Stir 3 L of cell culture gently at 5 to 150 rpm with a flat blade carried by a 25.4 mm hub. Heights are from the hub's lower end. The hub has a 1.8 mm slot right across it up to 45 mm, and two slots of the same width, 3.5 mm deep, in its sides from 116 mm to its top at 146 mm. A 15.9 mm bar crosses the blade's plane at 11.5 mm and may pin it. A sleeve covers the hub from 127 mm up, with 1.8 mm notches 9 mm high in its lower edge.

The flask's floor lies at -11.5 mm and rises to -4.5 mm at the axis, within a 15 mm radius; 3 mm must stay clear. Everything leaves through a 108.5 mm neck. The blade is slid on from below by hand, washed, and steamed at 121 °C.

It must flex to go on and be harmless to cells, so I rout it from 1.6 mm PTFE sheet, which slides freely in the 1.8 mm slots. The lower end is 105 mm wide, nearly 2 mm a side inside the neck, and throws liquid outward near the floor, where beads settle. It tapers to 52 mm at a height of 92 mm.

The wide part drops 5 mm below the hub and clears the floor by 6.5 mm. The middle stays level with the hub's end, 4.5 mm above the rise.

A cut-out 26 mm wide lets the blade straddle the hub. At its top, two tabs spring apart over the hub and into the side slots, and narrow fingers run up under the sleeve. The bar passes a 16.2 mm hole and keeps the blade from dropping. Inside corners have the cutter's radius of 1.2 mm or more.

The model, in CadQuery:

```python
"""Blade."""

import cadquery as cq

HOLDER_D = 25.4
HOLDER_L = 146
SLOT_L = 45
TAB_L = 30
TAB_DEPTH = 3.5
BAR_D = 15.9
BAR_Z = 11.5
SLEEVE_H = 19
NOTCH_H = 9
BLADE_W, BLADE_TOP_W, BLADE_KNEE, BLADE_DROP = 105, 52, 92, 5
BLADE_T, BLADE_PLAY, CUTTER_R = 1.6, 0.3, 1.2


def outline(points):
    """A sketch through the corners (u, v), or (u, v, radius) where one is rounded."""
    corners = [point[:2] for point in points]
    sketch = cq.Sketch().polygon(corners + corners[:1])
    for u, v, *radius in points:
        if radius:
            sketch.reset().vertices(cq.selectors.NearestToPointSelector((u, v, 0))).fillet(radius[0])
    return sketch.reset()


def blade_corners():
    """The blade's outline, anticlockwise; v = 0 is the holder's lower end."""
    edge, tab, finger = HOLDER_D / 2 + BLADE_PLAY, HOLDER_D / 2 - TAB_DEPTH + BLADE_PLAY, HOLDER_D / 2 - BLADE_PLAY
    top = HOLDER_L - SLEEVE_H + NOTCH_H - 2 * BLADE_PLAY
    half = [
        (HOLDER_D / 2, 0, 3), (HOLDER_D / 2 + 6, -BLADE_DROP, 3), (BLADE_W / 2 + 0.5, -BLADE_DROP, 2), (BLADE_TOP_W / 2, BLADE_KNEE, 10), (BLADE_TOP_W / 2, top, 3),
        (finger, top, CUTTER_R), (finger, HOLDER_L - 1, 0.8), (tab, HOLDER_L - 1, 0.8), (tab, HOLDER_L - TAB_L, 0.8), (edge, HOLDER_L - TAB_L, CUTTER_R), (edge, SLOT_L - 2 * BLADE_PLAY, CUTTER_R),
    ]
    return half + [(-u, v, radius) for u, v, radius in reversed(half)]


profile = (
    outline(blade_corners())
    .push([(0, BAR_Z)])
    .circle((BAR_D + BLADE_PLAY) / 2, mode="s")
    .reset()
)

result = cq.Workplane("XY").placeSketch(profile).extrude(BLADE_T)
```
